Carries a toy aircraft's pack under its belly. Datum: aircraft centre, z = 0 at the belly, y rearward.

The cell, 25 × 45 × 9 mm and 14 g, lies from y −16 to 29 with its underside at z −11.5, and leaves rearward by hand. Screws (1.4 mm) go up at (±16.5, ±11.5).

The door turns on 1.6 mm pins at y 30.3, z −0.9, x ±12.7 to ±14.7; the belly closes their seats. Shut, its face is at y 29.7. Its snap arms lie outside the tray, inner faces at x ±15.1, from z −12.5 to −6.5. Their barbs reach in to x ±14.3 at y 19.2 to 19.6, z −10.5 to −8.5.

The camera hangs below z −12.5, with 2.85 mm locating holes at (0, 0) and (0, 13.6) in a 1 mm roof. Its hooks rise at x ±15.2, within y ±5.

Landing puts 2.1 N on the floor. Sliding mould faces need 3.5°. 100,000 a year.

A box with 1 mm walls, open at the top and rear, is enough for 2.1 N. ABS suits the catches, and the tray is injection moulded, parted at the rim.

The outside is 28.5 mm wide at the belly, which leaves about half a millimetre beside the cell and clears the camera's hooks. Four thin flanges reach out to the screws. The floor has two windows, and a notch at the rear where a thumb pushes the cell out.

For the door, a bead on each side wall rises to x 14.9, so each barb has 0.6 mm behind it. The bead's front slopes at 45° to hold, its rear at about 30° to let the barb ride over. The pins lie in notches open at the top, so the door drops in before the belly closes them. Notches and rear end lean 3.5° where the mould's halves shut.

Two 2.6 mm pegs, 1.4 long, under the floor enter the camera's roof and keep it from shifting off a hook.

CAD program (build123d, mm):

```python
"""Battery tray. Here z is measured from the ground under the aircraft: the belly, z = 0 in the brief, is at 41.5."""

import math
from build123d import *

DRAFT, SHUT_OFF = 0.75, 3.5  # draft of the pegs (the walls have 1 degree), and lean of edges at which the halves of a mould shut on each other
LEAN = math.tan(math.radians(SHUT_OFF))
BELLY = 41.5
WALL = 1
CLEAR = 1.6
LUG = 1
LEAD_IN = 0.4
BOARD_HOLES = (33, 23)
TRAY_W, TRAY_FRONT, TRAY_Z = 28.5, -17.9, 29
HINGE_Y = 30.3
HINGE_Z = 40.6
HINGE_D = 1.6
HINGE_LUG = 2
DOOR_T = 1.2
TRAY_END, CORNER = HINGE_Y - DOOR_T / 2 - 0.05, 0.6  # radius of the tray's inside corners; outside it is one wall more
WINDOW, WINDOW_PITCH, THUMB = (21, 10), 13, (15, 9)
BEAD_Y = 20.4
BEAD_X = 14.9
ARM_Z = (29, 35)
LAND, HOLD, RAMP = 0.4, 1, 1.7  # the crests' width, and the run for each millimetre of rise: 45 degrees hold the door, 30 let it in
CAMERA_PEGS, CAMERA_PEG, CAMERA_PEG_L = [(0, 0), (0, 13.6)], 2.6, 1.4
UP = (Align.CENTER, Align.CENTER, Align.MIN)
CUT = Mode.SUBTRACT


def boss(d, root, tip, mode=Mode.ADD, draft=DRAFT):
    """A drafted boss, pin or hole along z, d across at its tip."""
    radii = (d / 2 + abs(tip - root) * math.tan(math.radians(draft)), d / 2)
    with Locations((0, 0, min(root, tip))):
        if draft:
            Cone(*(radii if tip > root else radii[::-1]), abs(tip - root), align=UP, mode=mode)
        else:
            Cylinder(d / 2, abs(tip - root), align=UP, mode=mode)


def bore(d, z0, z1):
    boss(d, z0, z1, CUT, 0)


def peg(d, root, tip, draft=DRAFT):
    """A drafted pin along z, with a lead-in."""
    neck = tip - math.copysign(LEAD_IN, tip - root)
    boss(d, root, neck, draft=draft)
    boss(d - 2 * LEAD_IN * math.tan(math.radians(35)), neck, tip, draft=35)


def pad(corners, root, tip, mode=Mode.ADD, draft=DRAFT, radius=0):
    """A drafted rib, pad or pocket along z, with these corners at its root."""
    face = Face(Wire.make_polygon([(x, y, root) for x, y in corners]))
    face = face.fillet_2d(radius, face.vertices()) if radius else face
    face = face if face.normal_at().Z * (tip - root) > 0 else -face
    add(Solid.extrude_taper(face, (0, 0, tip - root), draft) if draft else Solid.extrude(face, (0, 0, tip - root)), mode=mode)


def span(x0, x1, y0, y1):
    return [(x0, y0), (x1, y0), (x1, y1), (x0, y1)]


def about(length, width):
    return span(-length / 2, length / 2, -width / 2, width / 2)


BOARD_SCREWS = [(s * BOARD_HOLES[0] / 2, t * BOARD_HOLES[1] / 2) for s in (1, -1) for t in (1, -1)]
CELL_Z = TRAY_Z + WALL


def tray_room(inset, mode):
    radius = CORNER + WALL - inset
    with BuildPart() as room:
        pad(span(-TRAY_W / 2 + inset, TRAY_W / 2 - inset, TRAY_FRONT + inset, TRAY_END + 30), BELLY, TRAY_Z + inset, draft=1)
        fillet([e for e in room.edges() if e.center().Z < BELLY - 1 and e.center().Y < TRAY_END], radius)
    add(room.part, mode=mode)


def hinge_notches(mode):
    """The door's pins lie in these, and the belly shuts them."""
    r, high = HINGE_D / 2 + 0.15, BELLY - HINGE_Z
    y, z = r * math.cos(math.radians(SHUT_OFF)), -r * math.sin(math.radians(SHUT_OFF))
    mouth = y + (high - z) * LEAN
    with BuildSketch(Plane.YZ.shift_origin((0, HINGE_Y, HINGE_Z))) as notch:
        with BuildLine():
            ThreePointArc((-y, z), (0, -r), (y, z))
            Polyline((y, z), (mouth, high), (-mouth, high), (-y, z))
        make_face()
    extrude(notch.sketch, TRAY_W / 2 + 2, both=True, mode=mode)


def tray_end(mode):
    """The tray's leaning end stops the door at the top of its arms; only the hinge's lugs reach past it."""
    lug_z, lug_y, far = HINGE_Z - HINGE_LUG, HINGE_Y + HINGE_LUG, TRAY_END + 40
    foot, head = ((TRAY_END + (z - ARM_Z[1]) * LEAN, z) for z in (TRAY_Z, lug_z))
    with BuildSketch(Plane.YZ) as end:
        Polygon(foot, (far, TRAY_Z), (far, BELLY), (lug_y + (BELLY - lug_z) * LEAN, BELLY), (lug_y, lug_z), head, align=None)
    extrude(end.sketch, TRAY_W, both=True, mode=mode)


wall = TRAY_W / 2 - WALL / 2
with BuildPart() as bead:
    rise, front, rear = BEAD_X - wall, BEAD_Y - LAND / 2, BEAD_Y + LAND / 2
    first, last, root = front - HOLD * rise, rear + RAMP * rise, wall - CORNER - WALL
    pad([(root, first), (wall, first), (BEAD_X, front), (BEAD_X, rear), (wall, last), (root, last)], TRAY_Z, BELLY, draft=0)
    mirror(about=Plane.YZ)
with BuildPart() as tray:
    tray_room(0, Mode.ADD)
    add(bead.part)
    for y in (BOARD_HOLES[1] / 2, -BOARD_HOLES[1] / 2):
        with Locations((0, y)):
            pad(about(BOARD_HOLES[0] + 4, 4), BELLY - LUG, BELLY, draft=0, radius=1.9)
    tray_room(WALL, CUT)
    with Locations(*BOARD_SCREWS):
        bore(CLEAR, BELLY - LUG, BELLY)
    hinge_notches(CUT)
    tray_end(CUT)
    # A thumb pushes the cell out through this notch
    with Locations((0, TRAY_END)):
        pad(about(THUMB[0], 2 * THUMB[1]), TRAY_Z, CELL_Z, CUT, 0, 5)
    with GridLocations(0, WINDOW_PITCH, 1, 2):
        pad(about(*WINDOW), TRAY_Z, CELL_Z, CUT, 0, 3)
    # Two pegs under the floor keep the camera from shifting off a hook
    with Locations(*CAMERA_PEGS):
        peg(CAMERA_PEG, TRAY_Z, TRAY_Z - CAMERA_PEG_L)

result = tray.part
```
